Keep fingers out of the chain drive on the back of a cart's drive plate, but let the chain be seen. Positions are (x, height), with depth from the plate's back face, in mm.

Shafts and sprockets reach 34 deep. Three M6 spacers end at depth 40, at (−87, 296), (−215, 195) and (243, 262). The plate's folded ends leave x −243 to 262 free between them. Its top flange, at height 360, runs from x −70 to 122 and has an M6 thread at x 13, depth 18. From there the plate's edges slope down to height 300 at its ends.

Slots 19 wide run down from the sloping edges at x −168 and 194, and fingers could reach through them from the front, above the sprockets, whose chain tops out at height 286. The pumps' flanges, on the plate's front, close the slots up to height 287, or 283 where a pump is bolted at its lowest. A frame tube crosses at x −5 to 85, heights 144 to 176, depth 32 to 64, and the plugs in its ends stand out 2 more at each side. From below, the drive is closed by the plate's bottom flange, 38 deep, left of x −5, and by a second frame tube, 32 deep, right of it.

Dust and resin splashes are usual. Yearly need: 200.

Clear PET sheet, 3 mm thick, shows the chain and takes knocks. At 200 a year it is laser-cut flat and folded hot, with no mould.

The flat face stands on the three spacers at a depth of 40 mm, 6 mm clear of the shafts' ends. It runs from x −242 to 261, so it fits between the plate's folded ends with 1 mm to spare on each side. A notch lets the frame tube through with 3 mm of room at each side, of which the tube's end plugs leave 1 mm.

Three folds make a roof: one level and two sloping. They reach forward to the plate and close the chain from above. The level one lies on the plate's top flange, where a fourth screw holds it.

The roof does not close the shaft slots. Two tongues, 36 mm wide and 55 mm long, are therefore folded down from the sloping parts. They lie 0.5 mm behind the plate, across the 19 mm slots. At a length of 40 mm their slanting ends would stop at heights 287 to 297, which would leave a gap of up to 10 mm above a pump's flange, or 14 mm where the pump sits lowest, and a fingertip could reach the chain there. The 55 mm bring them down to height 281 or lower across the slots, but for one corner. At the right edge of the slot at x 194 the tongue's slanting side stops at 286, which leaves a hole 1 mm wide and 3 mm high above a pump at its lowest, too small for a finger. The guard slides on from straight above, because the tongues hang lower than the chain's top. Each fold has small reliefs at its ends, so the corners do not bunch up.

CAD program (FreeCAD, mm):

```python
"""Chain guard. Stands between the drive plate's end folds; three folds roof the chain.

x and y are the brief's x and height. z = 0 is the guard's outer face, at depth 43, and z runs toward the plate.
"""

import math

import FreeCAD as App
import Part
from FreeCAD import Vector

TUBE = 32
BASE_TOP = 176
BASE_UNDER = BASE_TOP - TUBE
LEG_X = 337
REAR_BOW_L = 342
BLOCK_L = 90
LAP_X = LEG_X - REAR_BOW_L
SHEET = 3
SEAM = 0.5  # between the folds of a pan
TANK_X = 181
TANK_Y = 172
PUMP_Z = 248
FLANGE_T = 21
MODULE = 1.5
GEAR_TEETH = 17
POCKET_L = 32
GEAR_X = MODULE * GEAR_TEETH / 2
PLATE_Y, PLATE_T = TANK_Y + POCKET_L / 2 + FLANGE_T, 4
PLATE_BACK = PLATE_Y + PLATE_T
PLATE_LEFT = -239
PLATE_RIGHT = 258
PLATE_SHOULDER = 300
PLATE_TOP = 352
CROWN_LEFT = -70
CROWN_RIGHT = 122
STANDOFFS = [(-87, 296), (-215, 195), (243, 262)]  # for the chain guard
GUARD_GAP, GUARD_SCREW = 40, (13, PLATE_Y + 22)
GUARD_Y, GUARD_TOP = PLATE_BACK + GUARD_GAP + SHEET, PLATE_TOP + 2 * PLATE_T + SHEET
TONGUE_W, TONGUE_L, TONGUE_Z = 36, 55, 310  # the guard's tongues, across the pump shafts' slots; long enough to keep fingers out above a pump at its lowest
PUMP_SHAFTS = [(side * TANK_X + GEAR_X, PUMP_Z) for side in (-1, 1)]
CLEAR = {4: 4.5, 5: 5.5, 6: 6.6, 8: 9, 10: 10.5, 12: 13}  # clearance holes
UP = Vector(0, 0, 1)
FAR = Vector(0, 1, 0)


def fold(a, b, height, t, up=UP, ears=(0, 0)):
    """A square fold, inside radius t, on the edge a-b of a sheet that lies to its left. Ears close a pan's corners."""
    length = (b - a).Length
    way = (b - a) * (1 / length)
    out = way.cross(up)

    def at(u, v):
        return a + out * u + up * v

    c = math.sqrt(0.5)
    profile = Part.Wire([
        Part.Arc(at(0, 0), at(2 * t * c, 2 * t * (1 - c)), at(2 * t, 2 * t)).toShape(),
        Part.makePolygon([at(2 * t, 2 * t), at(2 * t, 3 * t), at(t, 3 * t), at(t, 2 * t)]),
        Part.Arc(at(t, 2 * t), at(t * c, t * (2 - c)), at(0, t)).toShape(),
        Part.LineSegment(at(0, t), at(0, 0)).toShape(),
    ])
    bend = Part.Face(profile).extrude(way * length)
    section = Part.makePolygon([
        at(u, v) - way * ears[0]
        for u, v in [(t, 2.5 * t), (2 * t, 2.5 * t), (2 * t, height), (t, height), (t, 2.5 * t)]
    ])
    wall = Part.Face(section).extrude(way * (length + sum(ears)))
    return bend.fuse(wall)


def pan(outline, heights, t):
    """A sheet folded up along each side of its outline, with a relief at each corner; a height of 0 leaves that side open."""
    corners = [Vector(*p) for p in outline + outline[:1]]
    ways = [(b - a).normalize() for a, b in zip(corners, corners[1:])]
    setbacks = [t * (v - u).Length / (v + u).Length for u, v in zip(ways[-1:] + ways, ways + ways[:1])]
    floor = [
        p + way * (2 * s) + UP.cross(way) * (2 * t)
        for p, way, s in zip(corners, ways + ways[:1], setbacks)
    ]
    part = Part.Face(Part.makePolygon(floor)).extrude(UP * t)
    for k, (height, way) in enumerate(zip(heights, ways)):
        if height:
            ears = [s + (t - SEAM) / 2 for s in setbacks[k:k + 2]]
            part = part.fuse(fold(floor[k] + way * (t / 2), floor[k + 1] - way * (t / 2), height, t, ears=ears))
    return part.removeSplitter()


left, right, eaves = PLATE_LEFT - 3 * SHEET, PLATE_RIGHT + 3 * SHEET, PLATE_SHOULDER + 2 * SHEET
outline = [
    (left, BASE_UNDER - SHEET),
    (right, BASE_UNDER - SHEET),
    (right, eaves),
    (CROWN_RIGHT + 2 * SHEET, GUARD_TOP),
    (CROWN_LEFT - 2 * SHEET, GUARD_TOP),
    (left, eaves),
]
part = pan(outline, [0, 0] + [GUARD_GAP + SHEET] * 3 + [0], SHEET)
part = part.cut(Part.makeBox(BLOCK_L + 2 * SHEET, TUBE + SEAM, SHEET, Vector(LAP_X - SHEET, BASE_UNDER, 0)))

root = GUARD_GAP - SHEET - SEAM
for (x, _), (a, b) in zip(PUMP_SHAFTS, (outline[4:], outline[2:4])):
    a, b = Vector(*a), Vector(*b)
    slope = (b - a).normalize()
    foot = a + slope * slope.dot(Vector(x, TONGUE_Z, 0) - a)
    place = App.Placement(foot, App.Rotation(Vector(1, 0, 0), slope))
    notch = Part.makeBox(
        TONGUE_W + 2 * SHEET, SHEET, GUARD_GAP + SHEET - root, Vector(-TONGUE_W / 2 - SHEET, 0, root)
    )
    notch.Placement = place
    tongue = fold(Vector(-TONGUE_W / 2, 0, root), Vector(TONGUE_W / 2, 0, root), TONGUE_L, SHEET, FAR)
    tongue.Placement = place
    part = part.cut(notch).fuse(tongue)

for x, y in STANDOFFS:
    part = part.cut(Part.makeCylinder(CLEAR[6] / 2, SHEET, Vector(x, y, 0)))
part = part.cut(
    Part.makeCylinder(
        CLEAR[6] / 2, SHEET, Vector(GUARD_SCREW[0], GUARD_TOP, GUARD_Y - GUARD_SCREW[1]), Vector(0, -1, 0)
    )
)

result = part.removeSplitter()
Part.show(result)
```
